- Catches fat under a turning meat plate 450 mm across and leads it into a pan in front.
- Datum: spit axis, x right, y back; z = 0 on the supports.
- Supports: 12 mm pegs at x = ±140, y = −60; narrow ledges at x = ±90, y = 275 to 308.
- The 50 mm spit hub comes up through it to z = 23. A separate collar, 59 mm across and 4 mm high, is welded onto the floor round the hub's hole.
- Pan: x = −183 to 187, inner rear wall at y = −105, that wall's top at z = −12. It slides out forward. Its right flare reaches back to y = −18, 1 mm above the foot of the tray's right side and 8 mm above its rim.
- On the left a guard drips at x = −171, z = 22.
- A roaster slides over the rear. At the tray's height its right leg passes at x = 226, only behind y = 290; the screw heads of its left leg pass at x = −185.5. Its cross parts are at z = 26, and dip to z = 19 when it is tilted.
- Lifted out by hand nightly, toward the front, once the spit and the pan are out. Hot fat.
- 200 a year.

Fat has to leave by itself, so the front stays open and the floor falls toward it by 1 in 57. A level floor would keep a layer of hot fat, which could run out of the open front when the tray is lifted. The fall comes from the supports: I ask the designer of the rear ledges to raise them 6 mm. The floor runs 8 mm on as a spout and turns down 8 mm, inside the pan and 3 mm above its rear wall, so the pan still slides out.

I laser-cut the tray from 1.21 mm 304 and bend it. The bends leave the two rear corners open, so these are welded tight. The floor is 367 × 416 mm and rests loose on its four supports. The left side stands upright under the guard's drip edge, 2.5 mm from the screw heads of the roaster's left leg. The right and rear sides flare outward, which catches more. All three sides are only 8 mm high, because the fall lifts the rear one by 7 mm. It then stays 3 mm below the roaster's cross parts when the roaster is tilted; at 15 mm it would stand 4 mm too high, and the right side would nearly touch the pan's flare. The rear side ends at y = 325, 100 mm behind the plate's edge. Any longer, and the left side would taper to a thin point beside it.

A 53 mm hole leaves 1.5 mm round the hub. That is enough to tilt the tray, lift it off and draw it forward. The collar keeps the fat on the floor out of this gap.

One shortfall remains. The right rim stops at x = 216 to stay 10 mm clear of the roaster's leg, but the plate reaches 225. Fat from the last 9 mm can miss the tray there. The leg passes only behind y = 290, so before the tray is made its right rim must be widened to x = 230 from the front to y = 250.

Even with the fall, a film of hot fat clings to the floor and can run out of the open front. Let the fat cool before lifting the tray out.

The wider right rim is not in the model yet: it still stops at x = 216.

CAD program (FreeCAD, mm):

```python
"""Drip tray. Lies round the hub, and drains over its spout into the pan; it is tilted off the hub and drawn out to the front.
Here z = 0 lies 151 below the floor, which is drawn level but falls 1 in 57 to the front on its supports; x and y are the brief's."""

import math
import FreeCAD as App
import Part
from FreeCAD import Vector

UP = Vector(0, 0, 1)
G18 = 1.21
EDGE_BREAK = 0.2  # ground on the cut edges of sheet that a hand meets, where the piece is too large to tumble
SEAM = 0.35  # two flanges nearer than this close a seam
BEND = {G18: 1.5}  # inside radius
TRAY_Z = 151
HUB_D = 50
DRIP_X, DRIP_Y, DRIP_RIM = (-183, 184), (-106, 310), (216, 325, 159)  # the rim is low, as the rear ledges lift it toward the roaster
SPOUT = 8  # the drip tray's lip reaches so far into the pan


def trim(corners, back):
    """Draws the first edge of a four-cornered panel in by back, to make room for its bend."""
    a, b, c, d = [Vector(*p) for p in corners]
    part = back / d.distanceToLine(a, b - a)
    return [a + (d - a) * part, b + (c - b) * part, c, d]


def slab(corners, side, radius=0):
    """A flat panel of sheet, with its metal toward side. A radius rounds its last corner, which is square."""
    if radius:
        p = corners[-1]
        a, b = (corners[-2] - p).normalize(), (corners[0] - p).normalize()
        start, end = p + a * radius, p + b * radius
        middle = p + (a + b).normalize() * (radius * (math.sqrt(2) - 1))
        lines = Part.makePolygon([end] + corners[:-1] + [start])
        outline = Part.Wire(lines.Edges + [Part.Arc(start, middle, end).toShape()])
    else:
        outline = Part.makePolygon(corners + corners[:1])
    return Part.Face(outline).extrude(side * G18)


def bend(a, b, centre, pivot, angle):
    """The bend that leaves the floor along a to b, round an axis at the height centre above its underside."""
    a, b = Vector(*a), Vector(*b)
    edge = Part.Face(Part.makePolygon([a, b, b + UP * G18, a + UP * G18, a]))
    return edge.revolve(a + UP * centre, pivot, angle)


def break_edges(panel, thick, size, where):
    """Chamfers the edges where a sheet's faces meet its cut rim."""
    edges = [e for e in panel.Edges
             if abs(e.Length - thick) > 1e-3 and where(e.valueAt((e.FirstParameter + e.LastParameter) / 2))]
    return panel.makeChamfer(size, edges) if edges else panel


(x0, x1), (y0, y1), (right, rear, top), z = DRIP_X, DRIP_Y, DRIP_RIM, TRAY_Z
a, b = (x0 + 9, y0 - SPOUT), (x1 - 6, y0 - SPOUT)

# slopes of the flanges, and how far each bend reaches into the flat sheet
radius = BEND[G18]
outside = radius + G18
right_angle = math.atan2(top - z, right - x1)
rear_angle = math.atan2(top - z, rear - y1)
right_back = outside * math.tan(right_angle / 2)
rear_back = outside * math.tan(rear_angle / 2)
left_back = outside
lip_back = radius

xa, xb = x0 + left_back, x1 - right_back
ya, yb = a[1] + lip_back, y1 - rear_back
floor = [Vector(x, y, z) for x, y in
         [(xa, y0), (a[0], y0), (a[0], ya), (b[0], ya), (b[0], y0), (xb, y0), (xb, yb), (xa, yb)]]
right_side = trim([(x1, y0 + 4, z), (x1, y1 - 1, z), (right, rear - 1.5, top), (right, y0 + 4, top)], right_back)
rear_side = trim([(x0 + 1.5, y1, z), (x1 - 1, y1, z), (right - 1.5, rear, top), (x0 + 1.5, rear, top)], rear_back)
left_side = trim([(x0, y0 + 4, z), (x0, y1 - 1, z), (x0, rear - 1, top), (x0, y0 + 4, top)], left_back)
lip = trim([(*a, z), (*b, z), (*b, z - 8), (*a, z - 8)], lip_back)

slabs = [
    slab(floor, UP),
    slab(right_side, Vector(-math.sin(right_angle), 0, math.cos(right_angle)), 3),
    slab(rear_side, Vector(0, -math.sin(rear_angle), math.cos(rear_angle))),
    slab(left_side, Vector(1, 0, 0), 3),
    slab(lip, Vector(0, -1, 0)),
]
bends = [
    bend((xb, y0 + 4, z), (xb, right_side[1].y, z), outside, Vector(0, -1, 0), math.degrees(right_angle)),
    bend((xa, yb, z), (xb, yb, z), outside, Vector(1, 0, 0), math.degrees(rear_angle)),
    bend((xa, y0 + 4, z), (xa, yb, z), outside, Vector(0, 1, 0), 90),
    bend((a[0], ya, z), (b[0], ya, z), -radius, Vector(1, 0, 0), 90),
]

# Edges at a bend or inside a seam, which no belt reaches, take no edge break.
panels = []
for sheet in slabs:
    others = [other for other in slabs if other is not sheet]

    def in_reach(point):
        spot = Part.Vertex(point)
        off_bends = all(spot.distToShape(s)[0] > 3 * G18 for s in bends)
        off_seams = all(spot.distToShape(s)[0] > SEAM for s in others)
        return off_bends and off_seams

    panels.append(break_edges(sheet, G18, EDGE_BREAK, in_reach))

tray = panels[0].multiFuse(panels[1:] + bends).removeSplitter()
tray = tray.cut(Part.makeCylinder((HUB_D + 3) / 2, G18 + 2, Vector(0, 0, z - 1)))

result = tray
Part.show(result)
```
